Twenty-eight steel balls of 2.5 mm run on a 33.6 mm circle between two hardened races in a drill chuck, and this part spaces them and lets the fitter put them in as one unit. From the plane of the ball centres, one race has a shoulder 0.86 mm in front, outside 35.5 mm diameter, and the other has one 0.86 mm behind, inside 31.7 mm. A steel journal of 29.1 mm passes through the middle and should centre it, and a sleeve of 38.7 mm bore turns round it. The balls carry the thrust, so the part sees only their drag, in grease, at hand speed; 100,000 a year.

It must snap over the balls and slide on steel, so I mould it in acetal. It is 1.4 mm thick, which leaves 0.16 mm to each race's shoulder, and its 29.25 mm bore has 0.15 mm of play on the journal, or 0.075 mm to a side. Play of 0.2 mm or more would be too much: the balls have only 0.2 mm in their pockets, so they stop the cage after 0.1 mm to a side, and with a 29.4 mm bore the journal, at 0.15 mm, wouldn't centre it.

Each pocket is 2.7 mm wide, giving the ball 0.2 mm of freedom. Between pockets 3.77 - 2.7 = 1.07 mm of web is left, enough to fill.

A full lip at both faces would hold the ball but lock the pocket in the mould. So each pocket has half a lip at one face, outside the ball circle, and half at the other face, inside it. Both narrow the mouth to 2.3 mm, so the ball snaps past 0.1 mm and stays. The mould's parting steps from face to face on the ball circle, and the cage comes out in a straight pull.

The model, in FreeCAD:

```python
"""Ball cage. Each pocket has a lip at one face outside the ball circle and at the other inside it, so that it leaves the mould straight."""

import FreeCAD as App
import Part
from FreeCAD import Vector

BALLS = 28
BALL_CIRCLE = 33.6
CAGE_BORE = 29.25  # meets the 29.1 journal before the balls meet their pockets
CAGE_D = 37.8
CAGE_T = 1.4
POCKET_D, POCKET_MOUTH_D, POCKET_LIP = 2.7, 2.3, 0.4

wall, mouth, face = POCKET_D / 2, POCKET_MOUTH_D / 2, CAGE_T / 2
pocket = Part.makeCone(mouth, wall, POCKET_LIP, Vector(0, 0, -face)).fuse(
    Part.makeCylinder(wall, CAGE_T - POCKET_LIP, Vector(0, 0, POCKET_LIP - face))
)

halves = []
for outside, bore, turn in ((CAGE_D, BALL_CIRCLE, 0), (BALL_CIRCLE, CAGE_BORE, 180)):
    turned = pocket.rotated(Vector(0, 0, 0), Vector(1, 0, 0), turn)
    turned = turned.translated(Vector(BALL_CIRCLE / 2, 0, 0))
    pockets = [
        turned.rotated(Vector(0, 0, 0), Vector(0, 0, 1), i * 360 / BALLS)
        for i in range(BALLS)
    ]
    ring = Part.makeCylinder(outside / 2, CAGE_T, Vector(0, 0, -face)).cut(
        Part.makeCylinder(bore / 2, CAGE_T, Vector(0, 0, -face))
    )
    halves.append(ring.cut(pockets))

result = halves[0].fuse(halves[1])
Part.show(result)
```
